- Lower surface of a drone's left wing. It ends 1.3 ahead of the aileron's hinge, with a face for the hinge strip. Rigid foam backs nearly all of it: y 153 to 490 and 533 to 1,390.
- Datum: x aft from the wing's reference point on the chord, y outboard from the keel.
- It runs from the pod's stub at y 138 to the tip at 1,478. Leading edge: x −187 at y 138, −106 at 510, −42 at 900, 100 at 1,400. Hinge line: x 143 at the keel, swept 4.7°. Depth below the chord: 4% of it.
- It meets the upper skin at the chord plane.
- At y 510 these pass through: a 12 × 12 post at x −43.5, a tang 12 × 10 at 100.4 with a 3 mm fillet at the front of its root, a socket 42 × 36 at 134.4.
- A servo cover, 51 × 61, lies flush 63 ahead of the hinge at y 950.
- Air load 0.6 kPa; full sun. 200 a year, as light as possible.

With foam behind it, the skin needs no stiffness of its own. The last 88 mm before the tip have none: there 0.6 kPa bows the sheet by about 1 mm, at about 5 MPa where the foam ends, which ASA bears easily. ASA of 0.5 mm is enough, weighs about 0.19 kg, and stands sunlight. Doubling the sheet would double that.

It is formed in a hollow mould, so the outside takes the mould's surface, and then routed. The split at the chord plane lets it leave the mould. At the rear the sheet turns up through a 2 mm corner into a short web, which closes the wing ahead of the hinge and gives the hinge strip a face to bond to. The seam edge stops 0.09 mm short of the chord, half a bond line.

The openings leave about 1 mm round the socket and at the tang's sides, and 4 mm behind the tang. The post's is a plain 22 mm hole, since its diagonal is 17. Between tang and socket only a 2 mm strip remains. Nothing backs it, even once the skin is bonded down, so it needs care whenever the boom is off. The tang's opening can end 2 mm sooner, which would make the strip 4 mm. The servo opening is 52 × 62 with 5 mm corners.

The part in CadQuery (millimetres):

```python
"""Lower wing skin left. Here y runs to starboard, so the skin lies at negative y; z runs up from the chord."""

import math
import cadquery as cq

SKIN = 0.5
SEAM = 0.09
JOINER_X, WING_Z, INCIDENCE, ROOT_Y, ROOT_GAP, HALF_SPAN = 668, 414, 2, 138, 0.15, 1500
LEADING = [(0, -222), (138, -187), (300, -149), (510, -106), (700, -76), (900, -42), (1100, -2), (1200, 24), (1300, 56), (1400, 100),
           (1450, 138), (1480, 178), (1494, 214), (1500, 252)]  # y, x
HINGE_X, HINGE_SWEEP, HINGE_GAP = 143, 4.7, 1.3
WING_HIGH = 0.04  # of the chord, below it
WING_STATIONS = [128, *range(205, 1106, 75), 1170, 1230, 1285, 1332, 1372, 1405, 1432, 1453, 1469, 1480, 1487]
TIP_FROM, SKIN_END, CORNER_R = 1400, 1478, 2
FLAP_C = 52
FLAP_T = 12
AILERON_BAY = 950
HARDPOINT_T = 10
TANG_X = 768
TANG_R = 6
TANG_FILLET = 3
TANG_ROOM = 2 * (TANG_R + TANG_FILLET) + 1
BOLT_X = 624
SERVO_BAY = (52, 62)
SERVO_BAY_X = -63
BOOM_Y = 510
LUG_WAY = 22
BOOM_PLUG_X = 802
BOOM_PLUG = (24, 36)
PLUG_FACE_Z = 401
EAR_L = 9
EAR_SCREWS = BOOM_PLUG[0] + EAR_L
FAR = 4000


def cos(a):
    return math.cos(math.radians(a))


def sin(a):
    return math.sin(math.radians(a))


def tan(a):
    return math.tan(math.radians(a))


def table(rows, x):
    """The row at x, on curves that pass through the given rows and never overshoot them."""
    steps = [b[0] - a[0] for a, b in zip(rows, rows[1:])]
    rates = [[(v - u) / h for u, v in zip(a[1:], b[1:])] for a, b, h in zip(rows, rows[1:], steps)]
    inner = [[3 * (g + h) / ((2 * h + g) / p + (h + 2 * g) / q) if p * q > 0 else 0 for p, q in zip(a, b)]
             for a, b, g, h in zip(rates, rates[1:], steps, steps[1:])]
    slopes = [rates[0], *inner, rates[-1]]
    k = min(max(sum(r[0] <= x for r in rows) - 1, 0), len(steps) - 1)
    h = steps[k]
    t = min(max((x - rows[k][0]) / h, 0), 1)
    past = x - rows[k][0] - t * h
    return [(1 + 2 * t) * (1 - t) ** 2 * a + t * (1 - t) ** 2 * h * p + t * t * (3 - 2 * t) * b + t * t * (t - 1) * h * q + past * (p if past < 0 else q)
            for a, b, p, q in zip(rows[k][1:], rows[k + 1][1:], slopes[k], slopes[k + 1])]


def rim_at(wall):
    """Half bodies run a little past their seam, and their rooms further."""
    return -0.6 if wall > 0 else -0.3


def naca(u):
    """Thickness along a four-digit section, 1 at its thickest."""
    return 2.969 * math.sqrt(u) - 1.26 * u - 3.516 * u ** 2 + 2.843 * u ** 3 - 1.015 * u ** 4


def foil(lead, rear, flap, high, edge):
    """One side of a section from the leading edge (0) to the rear web (1), where it is edge high."""
    u = (rear - lead) / (rear - lead + flap)
    return lambda s: cq.Vector(lead + s * (rear - lead), high * naca(u * s) + (edge - high * naca(u)) * s * s)


def hinge_x(y):
    return HINGE_X + y * tan(HINGE_SWEEP)


def tip_round(y):
    """1 along the wing, falling to 0 round its tip."""
    return math.sqrt(1 - (max(y - TIP_FROM, 0) / (HALF_SPAN - TIP_FROM + 2)) ** 3)


def wing_foil(y):
    lead, rear, flap = table(LEADING, y)[0], hinge_x(y) - HINGE_GAP, FLAP_C * tip_round(y)
    return foil(lead, rear, flap, WING_HIGH * (rear - lead + flap), FLAP_T / 2 * tip_round(y))


def foil_points(line, grow, end=1.0, rake=0.0, steps=14):
    """Points along one side, grown outward; rake is the leading edge's sweep, as a slope."""
    points = []
    for k in range(steps + 1):
        s = end * (k / steps) ** 2
        way = (line(min(s + 1e-4, 1)) - line(max(s - 1e-4, 0))).normalized() if k else cq.Vector(0, 1)
        points.append(line(s) + cq.Vector(-way.y, way.x) * (grow * math.hypot(1, rake * (1 - s) * way.y)))
    return [(p.x, p.y) for p in points]


def skin_section(y, wall):
    """A skin's section: nose, camber, and the rear web turned to the seam."""
    line = wing_foil(y)
    rear, r, rim = line(1).x - wall, CORNER_R - wall, rim_at(wall)
    points = foil_points(line, -wall, 1 - CORNER_R / (line(1).x - line(0).x), rake_at(y))
    points[0] = (points[0][0], rim)
    x, z = points[-1]
    return (
        cq.Workplane("XZ", origin=(0, y, 0))
        .spline([(px, -pz) for px, pz in points], parameters=list(range(len(points))))
        .threePointArc((x + (rear - x) * cos(45), -(z - r * (1 - cos(45)))), (rear, -(z - r)))
        .lineTo(rear + 0.05, -rim)
        .close()
        .val()
    )


def rake_at(y):
    return table(LEADING, y + 0.5)[0] - table(LEADING, y - 0.5)[0]


def wing_form(wall=0.0):
    """The lower half of the starboard wing, ahead of the hinge."""
    return cq.Workplane(obj=cq.Solid.makeLoft([skin_section(y, wall) for y in WING_STATIONS]))


def boom_place(x, z):
    """A point over the boom, in the wing's frame."""
    return ((x - JOINER_X) * cos(INCIDENCE) - (z - WING_Z) * sin(INCIDENCE), BOOM_Y, 0)


def opening(length, width, r):
    return cq.Workplane("XY").rect(length, width).extrude(-50).edges("|Z").fillet(r)


# What is routed out of the lower skin of the starboard wing
lug_way = cq.Workplane("XY").circle(LUG_WAY / 2).extrude(-50).translate(boom_place(BOLT_X, PLUG_FACE_Z))
tang_way = opening(TANG_ROOM + 1, HARDPOINT_T + 2, 3).translate(boom_place(TANG_X, PLUG_FACE_Z))
plug_way = opening(EAR_SCREWS + EAR_L + 2, BOOM_PLUG[1] + 2, 3).translate(boom_place(BOOM_PLUG_X, PLUG_FACE_Z))
servo_bay = (
    opening(*SERVO_BAY, 5)
    .translate((SERVO_BAY_X, 0, 0))
    .rotate((0, 0, 0), (0, 0, 1), -HINGE_SWEEP)
    .translate((hinge_x(AILERON_BAY), AILERON_BAY, 0))
)

root = ROOT_Y + 2 * ROOT_GAP
span = cq.Workplane("XY", origin=(-FAR, root, -FAR)).box(2 * FAR, SKIN_END - root, FAR - SEAM, centered=False)

piece = (
    wing_form()
    .intersect(span)
    .cut(wing_form(SKIN))
    .cut(lug_way)
    .cut(tang_way)
    .cut(plug_way)
    .cut(servo_bay)
)

result = piece.mirror("XZ")
```
